- Carries a rotor pod above a drone's left wing and houses the motor's speed controller.
- Datum: z along the pylon from the wing's chord plane, y aft, x towards the outer side. The pylon leans 10° outward.
- Wing surface: about 22 mm above the chord plane at the tube, falling to 9 mm at the pylon's trailing edge. Lead hole in this surface: 22 × 12 mm at y = 192.
- Pod: 78 mm in diameter, axis along y at z = 296, from y = 202 to 319; lead slot at y = 262.
- A 10 mm carbon tube runs from wing to pod through y = 125 at z = 0 and y = 251 at z = 296.
- Controller, 42 × 24 × 7 mm, under a 72 × 44 × 1.5 mm cooling plate, 4 mm high with its fins. The plate lies in the outer side with its fins flush, centred at y = 213, z = 126, and comes off for service.
- Thrust: 32 N forward at the pod, leaning 9° outward. The propeller's torque, 0.57 N m, tips the pod outward too.
- Airstream up to 30 m/s.
- 100 a year.

The pylon is a hollow, swept fairing with a recess, inner ribs and fitted ends. A mould would need several cores, so at 100 a year I print it in PA12.

Thrust bends it along its chord, where it is strong: 32 × 274 = 8,800 N mm at the wing. Two 1 mm flanks, 147 mm long there, have a section modulus of about 7,200 mm³, which gives 1.2 MPa. At the lower end of the cooling plate's opening, counting the inner flank alone, it is 32 × 212 / 2,980 = 2.3 MPa. The thrust's lean adds 32 × sin 9° = 5 N across the chord, where the pylon is weak: 5 × 274 = 1,370 N mm at the wing. The propeller's torque bends it the same way: 1,370 + 570 = 1,940 N mm. The carbon tube, with its 8 mm bore, has a section modulus of 58 mm³ and could take that alone at 33 MPa, a small part of its strength. The chord falls from 152 mm to 88 mm at the pod's axis, and the thickness from 27 to 19 mm.

The tube sits at 22% of the chord in a 10.3 mm bore, and four inner ribs hold it. The ends flare by about 6 mm at the wing and 4.5 mm at the pod, for a wider bond.

The cooling plate lies on a ledge 2 mm wide, with 0.3 mm play all round. Two bosses take its screws, and the opening inside the ledge lets the controller come out with the plate.

The model, in build123d:

```python
"""Upper left pylon."""

import functools
import math
from bisect import bisect
from build123d import *

GLUE = 0.18  # glue line between a skin and what is bonded to it
SEAM = GLUE / 2  # gap for glue between pylon and pod
FIT = 0.3  # play of printed and laser-cut pieces
PILOT = 1.7  # for the 2.2 thread-forming screws
STATIONS = (0, 0.004, 0.0125, 0.025, 0.05, 0.1, 0.15, 0.2, 0.3, 0.4, 0.5, 0.6, 0.7, 0.8, 0.9, 0.96, 1)
FOIL = {1: (0, 0.85, 1.55, 2.25, 3.3, 4.7, 5.6, 6.2, 6.7, 6.45, 5.6, 4.5, 3.25, 2, 0.9, 0.33, 0),
        -1: (0, 0.8, 1.35, 1.8, 2.35, 2.9, 3.15, 3.3, 3.35, 3.15, 2.85, 2.5, 2.1, 1.6, 0.92, 0.4, 0)}
TRAILING_EDGE = 0.7  # half its thickness
JOINT_X, TIP_X = 278, 880
JOINT_LEAD, JOINT_TRAIL, TIP_LEAD, TIP_TRAIL = 5, 332, 233, 392
TONGUE_X = 213
PYLON_X, PYLON_LEAN = 245, 10
PYLON_LENGTH = 296  # chord plane to the pod's axis
PYLON_LEAD, PYLON_CHORD, PYLON_THICK = 92, 152, 27  # at the chord plane
PYLON_TOP_LEAD, PYLON_TOP_CHORD, PYLON_TOP_THICK = 232, 88, 19  # at the pod's axis
PYLON_WALL, PYLON_BLEND = 1, 8
PYLON_FOIL = (0, 0.22, 0.38, 0.52, 0.68, 0.85, 0.94, 0.98, 1, 0.97, 0.89, 0.77, 0.62, 0.44, 0.24, 0.1, 0)
TUBE_SHARE = 0.22
TUBE_D = 10
PYLON_RIBS = (34, 75, 180, 240)
SINK_AT, SINK_SWEEP, SINK_TILT = (6.4, 213, 126), 21, 5
SINK_L = 72
SINK_W = 44
SINK_SCREWS = [(31.5, 17), (-31.5, -17)]
POD_D = 78
POD_TIP = 118
POD_BACK = 319


def rod(a, b, d):
    """A cylinder from a to b."""
    a, b = Vector(a), Vector(b)
    return Solid.make_cylinder(d / 2, (b - a).length, Plane(a, z_dir=b - a))


def block(xs, ys, zs):
    """A box between those pairs of coordinates."""
    low = [min(v) for v in (xs, ys, zs)]
    return Solid.make_box(*(abs(b - a) for a, b in (xs, ys, zs)), Plane(tuple(low)))


def between(rows, x):
    """The row at x, on curves through the given rows that never overshoot them."""
    k = min(max(bisect([r[0] for r in rows], x) - 1, 0), len(rows) - 2)
    rate = lambda j, i: (rows[j + 1][i] - rows[j][i]) / (rows[j + 1][0] - rows[j][0])

    def slope(j, i):
        p, q = rate(max(j - 1, 0), i), rate(min(j, len(rows) - 2), i)
        return 2 * p * q / (p + q) if p * q > 0 else 0

    h = rows[k + 1][0] - rows[k][0]
    t = (x - rows[k][0]) / h
    return (x, *((1 + 2 * t) * (1 - t) ** 2 * rows[k][i] + t * (1 - t) ** 2 * h * slope(k, i) + t * t * (3 - 2 * t) * rows[k + 1][i] + t * t * (t - 1) * h * slope(k + 1, i) for i in range(1, len(rows[0]))))


def inset(rings, wall, along):
    """Rings of points moved by wall along the normal of the surface that they span. The first and last stay square to along."""
    out = []
    for i, ring in enumerate(rings):
        row = []
        for j, p in enumerate(ring):
            ways = [(b - a).normalized() for a, b in zip(ring[max(j - 1, 0):j + 1], ring[max(j, 1):j + 2])]
            normal = (ways[0] + ways[-1]).cross(rings[min(i + 1, len(rings) - 1)][j] - rings[max(i - 1, 0)][j]).normalized()
            if i in (0, len(rings) - 1):
                normal -= along * normal.dot(along)
            row.append(p + normal * wall)
        out.append(row)
    return out


def wing_row(x):
    share = (x - JOINT_X) / (TIP_X - JOINT_X)
    lead, trail = JOINT_LEAD + (TIP_LEAD - JOINT_LEAD) * share, JOINT_TRAIL + (TIP_TRAIL - JOINT_TRAIL) * share
    return x, lead, trail, trail - lead


def foil(x, lead, trail, chord, side, swell=0.0):
    """Points of the upper (1) or lower (-1) face of a wing section; swell thickens it, less so at its edges."""
    return [Vector(x, lead + (trail - lead) * s, side * (chord * h / 100 + TRAILING_EDGE * s + swell * (1 - math.exp(-8 * s)) * (1 - 0.5 * s ** 8))) for s, h in zip(STATIONS, FOIL[side])]


@functools.cache
def foil_table(side):
    curve = Edge.make_spline([(100 * s, h) for s, h in zip(STATIONS, FOIL[side])], parameters=[math.sqrt(s) for s in STATIONS])
    return [(p.X / 100, p.Y / 100) for p in (curve @ (k / 300) for k in range(301)) if p.X >= 0]


def surface_z(row, y, side, wall=0.0):
    """Height of a wing section's upper or lower face at y, wall inside it."""
    _, lead, trail, chord = row

    def height(y):
        s = min(max((y - lead) / (trail - lead), 0), 1)
        return chord * between(foil_table(side), s)[1] + TRAILING_EDGE * s

    return side * (height(y) - wall * math.hypot(1, height(y + 0.5) - height(y - 0.5)))


def foil_loft(rings, side, skirt, ruled=False):
    """A solid under the face through those rings, which runs on by skirt beyond the chord plane with a little draft."""
    wires = []
    for ring in rings:
        nose, tail = ring[0], ring[-1]
        corners = [tail, Vector(tail.X, tail.Y + skirt / 10, -side * skirt), Vector(nose.X, nose.Y - skirt / 10, -side * skirt), nose]
        wires.append(Wire([Edge.make_spline(ring, parameters=[math.sqrt(s) for s in STATIONS]), *(Edge.make_line(a, b) for a, b in zip(corners, corners[1:]))]))
    return Solid.make_loft(wires, ruled)


@functools.cache
def wing(side, wall=0.0):
    """The upper or lower half of the left outer wing, wall inside the outer face; it is longer than the wing at both ends."""
    rings = [foil(*wing_row(x), side) for x in (TONGUE_X - 15 - 4 * wall, TIP_X + 15 + 4 * wall)]
    return foil_loft(inset(rings, side * wall, Vector(1, 0, 0)) if wall else rings, side, 3 + 4 * abs(wall), True)


def pylon_place(corner):
    """From a pylon's own frame to the aircraft's. corner: (1 left or -1 right, 1 upper or -1 lower)."""
    left, up = corner
    return Pos(left * PYLON_X, 0, 0) * Rot(0, left * (PYLON_LEAN if up > 0 else 180 - PYLON_LEAN), 0)


def pylon_row(z):
    """Leading edge, chord and thickness of a pylon at z."""
    share = z / PYLON_LENGTH
    return tuple(a + (b - a) * share for a, b in ((PYLON_LEAD, PYLON_TOP_LEAD), (PYLON_CHORD, PYLON_TOP_CHORD), (PYLON_THICK, PYLON_TOP_THICK)))


def pylon_point(k, flank, z, swell):
    lead, chord, thick = pylon_row(z)
    s = STATIONS[k]
    ahead = 0.7 * swell * max(0, 1 - s / 0.3) ** 2
    return Vector(flank * (thick / 2 * PYLON_FOIL[k] + 0.8 * s + swell * min(1, PYLON_FOIL[k] * 1.25 if s < 0.3 else 1.02 - 0.72 * s ** 5)), lead + chord * s - ahead, z)


def pylon_ring(level, swell):
    """A section round a pylon, fatter by swell; level gives its z at each x and y."""
    points = []
    for k, flank in [(k, 1) for k in range(len(STATIONS) - 1, 0, -1)] + [(k, -1) for k in range(len(STATIONS))]:
        p = pylon_point(k, flank, level(0, PYLON_TOP_LEAD), swell)
        for _ in range(3):
            p = pylon_point(k, flank, level(p.X, p.Y), swell)
        points.append(p)
    roots = [math.sqrt(s) for s in STATIONS]
    return Wire([Edge.make_spline(points, parameters=[-r for r in roots[:0:-1]] + roots), Edge.make_line(points[-1], points[0])])


@functools.cache
def pylon_form(up):
    """The outside of a left pylon, outer flank toward +x, with its blends into wing and pod."""
    lean = math.radians(PYLON_LEAN)
    on_wing = lambda x, y: (abs(surface_z(wing_row(PYLON_X + x), y, up)) + x * math.sin(lean)) / math.cos(lean)
    on_pod = lambda x, y: PYLON_LENGTH - math.sqrt((POD_D / 2) ** 2 - x * x)
    blend = [(-2.4, 1), (-0.8, 0.95), (0.5, 0.72), (1.8, 0.46), (3.5, 0.24), (5.7, 0.08), (8.5, 0), (12.5, 0), (18, 0)]
    rings = [pylon_ring(lambda x, y: -9, PYLON_BLEND)]
    rings += [pylon_ring(lambda x, y: on_wing(x, y) + h, PYLON_BLEND * share) for h, share in blend]
    rings += [pylon_ring(lambda x, y: on_wing(x, y) + (on_pod(x, y) - on_wing(x, y)) * share, 0) for share in (0.11, 0.16, 0.24, 0.35, 0.5, 0.65, 0.76, 0.84, 0.89)]
    rings += [pylon_ring(lambda x, y: on_pod(x, y) - h, 0.7 * PYLON_BLEND * share) for h, share in blend[::-1]]
    rings += [pylon_ring(lambda x, y: PYLON_LENGTH - POD_D / 2 + 9, 0.7 * PYLON_BLEND)]
    return Solid.make_loft(rings)


def tube_point(z):
    """The middle of a pylon's tube at z, in the pylon's frame."""
    lead, chord, _ = pylon_row(z)
    return Vector(0, lead + TUBE_SHARE * chord, z)


SINK_PLACE = Pos(SINK_AT) * Rot(-SINK_SWEEP, 0, 0) * Rot(0, 0, SINK_TILT) * Rot(0, 90, 0)  # z out of the flank, x down the pylon


def pylon_room(z):
    """The section of the hollow inside a pylon."""
    lead, chord, thick = pylon_row(z)
    flank = [(thick / 2 * h + 0.8 * s - PYLON_WALL * (1.25 if s < 0.1 else 1), lead + chord * s) for s, h in zip(STATIONS, PYLON_FOIL) if 0.02 < s < 0.95]
    sides = [[Vector(way * x, y, z) for x, y in flank] for way in (1, -1)]
    even = [math.sqrt(s) for s in STATIONS if 0.02 < s < 0.95]
    return Wire([*(Edge.make_spline(side, parameters=even) for side in sides), *(Edge.make_line(sides[0][k], sides[1][k]) for k in (0, -1))])


@functools.cache
def left_pylon(up):
    """With its outer flank toward +x. It is bonded to the wing skin and the pod, round a carbon tube that runs into both."""
    under = wing(up, -GLUE)
    under = pylon_place((1, 1)).inverse() * (under if up > 0 else under.mirror(Plane.XY))
    inside = Solid.make_loft([pylon_room(z) for z in (-12, PYLON_LENGTH - 20)], True)
    with BuildPart() as seat:
        add(SINK_PLACE * block((-SINK_L / 2 - 1.6, SINK_L / 2 + 1.6), (-SINK_W / 2 - 1.6, SINK_W / 2 + 1.6), (-1.5, 10)))
        add([SINK_PLACE * rod((u, v, -5), (u, v, 0), 5.5) for u, v in SINK_SCREWS])
        for z in PYLON_RIBS:
            add(block((-20, 20), (0, tube_point(z).Y + TUBE_D / 2 + 3.5), (z - 1, z + 1)))
    with BuildPart() as pylon:
        add(pylon_form(up))
        add([under, block((-60, 60), (0, 300), (-40, 2))], mode=Mode.SUBTRACT)
        add(rod((0, POD_TIP, PYLON_LENGTH), (0, POD_BACK + 40, PYLON_LENGTH), POD_D + 2 * SEAM), mode=Mode.SUBTRACT)
        add(inside - seat.part, mode=Mode.SUBTRACT)
        add(rod(tube_point(0), tube_point(PYLON_LENGTH), TUBE_D + FIT), mode=Mode.SUBTRACT)
        with BuildSketch(Plane(SINK_PLACE)):
            RectangleRounded(SINK_L + 2 * FIT, SINK_W + 2 * FIT, 2 + FIT)
        extrude(amount=12, mode=Mode.SUBTRACT)
        with BuildSketch(Plane(SINK_PLACE)):
            RectangleRounded(SINK_L - 4, SINK_W - 4, 2)
            with Locations(*SINK_SCREWS):
                Rectangle(6, 6.5, mode=Mode.SUBTRACT)
        extrude(amount=-2, mode=Mode.SUBTRACT)
        add([SINK_PLACE * rod((u, v, -5.5), (u, v, 1), PILOT) for u, v in SINK_SCREWS], mode=Mode.SUBTRACT)
    return pylon.part


result = left_pylon(1)
```
